Design the support that holds a coupling plate to the side of our charcoal vessel. Whoever changes the vessel puts a spanner on that coupling, and the torque must go into the vessel's wall, not into the brazed elbow behind the coupling.

Measure from the vessel's axis and the underside of its foot.
- Vessel: mild steel, 114.3 mm outside, straight shell from 31 to 211 mm high, then a domed head up to 239.
- Coupling plate: upright, 54 mm wide, lower edge at 217, back face 98.5 mm from the axis. Four M6 screws enter from outside, on a pattern 20 wide and 30 high, centred at 242.
- Coupling: axis at 291, square to the plate. Its 28.6 mm hexagon lies behind the plate, flats level.

The plate and all that it carries weigh under 1 kg; jolts reach 2.5 g. Dry cabinet air. 150 a year.

The plate stands about 41 mm out from the shell and above it, so the support must reach outward and upward. I make it a channel, laser cut and folded from 3.04 mm S235, which welds to the mild steel shell.

Jolts give only 1 × 9.81 × 2.5 = 25 N; the spanner matters more. Each 10 N m puts 10 / 0.051 = 196 N up one leg and down the other, so I use the plate's full 54 mm width to spread them.

The legs are 46.6 mm deep. Their inner edges touch the round shell and their outer edges stand 1.5 mm off it, which leaves a groove for the weld. The channel runs from 180 to 268 mm high: 31 mm of each leg lies along the shell, and the top stays 8.7 mm below the coupling's hexagon.

Four 8.7 mm holes take press-in M6 nuts, so nobody has to hold a nut inside the channel.

CAD program (CadQuery, mm):

```python
"""Inlet saddle."""

import math
import cadquery as cq

THIN = 1.52
THICK = 3.04
CLINCH = {3: (4.2, 6.3, 1.5), 4: (5.4, 7.9, 2), 5: (6.4, 8.7, 2), 6: (8.7, 11, 4)}  # hole, body, height
DEPTH = 500
FACE_Y = DEPTH / 2
INNER_Y = FACE_Y - THIN
SUPPLY_X = 151.5
COUPLING_SHOULDER = 17
ADSORBER_XY = (SUPPLY_X, -150)
VESSEL_D = 114.3
SADDLE = dict(w=54, zs=(180, 268), pitch=(20, 30), screw_z=242)  # a channel on the adsorber's shell, whose plate carries the inlet coupling

SEAT_Y = -INNER_Y - COUPLING_SHOULDER
INLET_PLATE_Y = 2 * ADSORBER_XY[1] - SEAT_Y - COUPLING_SHOULDER
SADDLE_REACH = INLET_PLATE_Y - ADSORBER_XY[1]

width, (low, high) = SADDLE["w"], SADDLE["zs"]
legs = SADDLE_REACH - math.sqrt((VESSEL_D / 2) ** 2 - (width / 2 - THICK) ** 2)

# the channel, bent with an inner radius of one sheet thickness
inside = (
    cq.Workplane("XY", origin=(0, SADDLE_REACH - THICK - legs, low))
    .box(width - 2 * THICK, legs, high - low, centered=(True, False, False))
    .edges("|Z and >Y")
    .fillet(THICK)
)
saddle = (
    cq.Workplane("XY", origin=(0, SADDLE_REACH - legs, low))
    .box(width, legs, high - low, centered=(True, False, False))
    .edges("|Z and >Y")
    .fillet(2 * THICK)
    .cut(inside)
)

holes = (
    cq.Workplane("XZ", origin=(0, SADDLE_REACH, SADDLE["screw_z"]))
    .rarray(*SADDLE["pitch"], 2, 2)
    .circle(CLINCH[6][0] / 2)
    .extrude(2 * THICK, both=True)
)

result = saddle.cut(holes)
```
